Supply wires enter a relay's terminal block through three bays at 14 mm pitch. Fingers must stay out, while a screwdriver reaches the screws. This part closes the bays on the operator's side and slides in from the wire entry.

Depths are from the bay walls' outer edges, lengths from the rear wall:
- Block: 44 mm wide, its bay walls 20.9 long at their outer edges.
- Bays: 11.6 mm wide at the entry, 11.2 at the rear wall, which stands 1.2 above the bay walls.
- Screws: 8.5 from the rear wall, heads 8 in diameter, at least 6.9 deep when tight. Their clamps are 9 wide and rise with them.
- Wires up to 2.8 mm thick lie on a live plate 14.7 deep, whose front edge is 14.1 from the rear wall. An insulating ramp leads up to it, 15 deep at the plate and falling 3 in 10 toward the entry.
- Insulating noses project 3.9 from the rear wall, from 11.4 deep downward.
- Side grooves: 3.7 deep, 1.6 high narrowing to 1.3, 0.75 into the walls, ending 4.1 from the rear wall.
- Two slots through the 1.5 mm rear wall: 18 to 19.55 either side of the middle, 6.9 to 10.1 deep. Behind the wall is a recess 1.2 deep, reaching 20.3 either side of the middle.

690 V, -20 to 55 °C, 12 mm test finger. Make 200,000 a year.

A flat lid would cover the screws but leave the wire entry open to a finger. So a skirt hangs 11 mm into each bay from a 1.2 mm plate. Its front wall leaves 5.4 mm above the ramp: enough for a 2.8 mm wire, too little for a finger's full 12 mm. The skirt also ends 0.4 mm above the noses.

The test finger's tip is only 4 mm thick and widens at 37°. It enters the 5.4 mm gap by 2 + (2.7 - 2 / cos 18.5°) / tan 18.5° = 3.8 mm. The live wire plate starts 4.8 mm behind the skirt's face, so the tip stops 1 mm short of it. A skirt 10 mm deep, with its face 3 mm nearer the wire plate, would leave 4.7 mm above that plate. The tip would enter by up to 2.7 mm, and touch live metal after 1.8 mm.

Holes of 8.2 mm stand over the screws and let a driver in.

The part is injection moulded in unfilled PA6 V0. Its two short hooks must spring 0.45 mm aside to pass the rear wall's slots, and a glass-filled grade would stretch less before cracking. The skirts are open at the rear, so the outer walls that carry the hooks can give.

The hooks hold only the rear edge. Ribs 1.2 mm high on the skirts run in the bay grooves and stop the front from lifting. The plate lies in front of the rear wall and ends level with its top.

CAD program (FreeCAD, mm):

```python
"""Block shroud.

x = 0 is the middle bay's centre. y points to the rear wall, whose face is at y = -2.9.
z points out of the bays to the operator; the bay walls' outer edges are at z = 78.7.
"""

import math

import FreeCAD as App
import Part
from FreeCAD import Vector

DRAFT = 0.5
PLAY = 0.1
BARB = 0.5
POLES, SIDES = (1, 0, -1), (1, -1)
BLOCK_X = 22
BLOCK_BACK = -0.2
BAY_BACK = -2.9
RECESS_Y = -1.4
WALL_TOP = 78.7
BLOCK_TOP = 79.9
PITCH = 14
LINE_Y = -11.4
SKIRT = 5.5
SHROUD_RIB = 75
SHROUD_HOOK = 68.7
SKIRT_FRONT, SKIRT_END = -21.9, 67.7  # far enough forward and down to keep the test finger off the wire plate


def pad(axis, start, end, u0, u1, v0, v1, taper=0):
    """Extrudes a rectangle, given in the other two axes; taper narrows it toward its end."""
    u0, u1 = sorted((u0, u1))
    inset = abs(end - start) * math.tan(math.radians(taper))
    wires = []
    for w, d in ((start, 0), (end, inset)):
        corners = [(u0 + d, v0 + d), (u1 - d, v0 + d), (u1 - d, v1 - d), (u0 + d, v1 - d)]
        points = [Vector(u, v, w) if axis == "z" else Vector(u, w, v) for u, v in corners]
        wires.append(Part.makePolygon(points + points[:1]))
    return Part.makeLoft(wires, True, True)


def barb(side, face, catch, tip, z, height):
    """A snap barb on the face x = side * face, which catches at y = catch."""
    points = [Vector(side * x, y, z) for x, y in ((face - 0.3, catch), (face + BARB, catch), (face + BARB, catch + 0.3),
                                                  (face, tip), (face - 0.3, tip))]
    return Part.Face(Part.makePolygon(points + points[:1])).extrude(Vector(0, 0, height))


def block_hooks(y, z):
    """Two tongues that snap through the block's back wall"""
    hooks = []
    for s in SIDES:
        tip = BLOCK_BACK - PLAY
        hooks.append(pad("z", z, z + 3, s * (PITCH + SKIRT - 0.9), s * (PITCH + SKIRT), y, tip))
        hooks.append(barb(s, PITCH + SKIRT, RECESS_Y + 0.05, tip, z, 3))
    return hooks


back, under = BAY_BACK - PLAY, WALL_TOP - 1

shroud = Part.makeBox(2 * BLOCK_X, back + 22.6, BLOCK_TOP - WALL_TOP, Vector(-BLOCK_X, -22.6, WALL_TOP))
shroud = shroud.makeFillet(0.4, [e for e in shroud.Edges if e.BoundBox.ZLength > 1])
shroud = shroud.makeChamfer(0.3, [e for e in shroud.Edges if e.CenterOfMass.z > BLOCK_TOP - 0.01])

for k in POLES:
    x = k * PITCH
    shroud = shroud.fuse(pad("z", WALL_TOP, SKIRT_END, x - SKIRT - 0.06, x + SKIRT + 0.06, SKIRT_FRONT, back, DRAFT))
    shroud = shroud.cut(pad("z", SKIRT_END, under, x - 4.65, x + 4.65, SKIRT_FRONT + 1, 0, DRAFT))
    shroud = shroud.cut(Part.makeCylinder(8.2 / 2, BLOCK_TOP - under, Vector(x, LINE_Y, under)))
    for s in SIDES:
        shroud = shroud.fuse(pad("y", -9, -18, x + s * (SKIRT - 0.3), x + s * (SKIRT + 0.75),
                                 SHROUD_RIB - 0.6, SHROUD_RIB + 0.6, DRAFT))

for hook in block_hooks(back - 1, SHROUD_HOOK):
    shroud = shroud.fuse(hook)

result = shroud.removeSplitter()
Part.show(result)
```
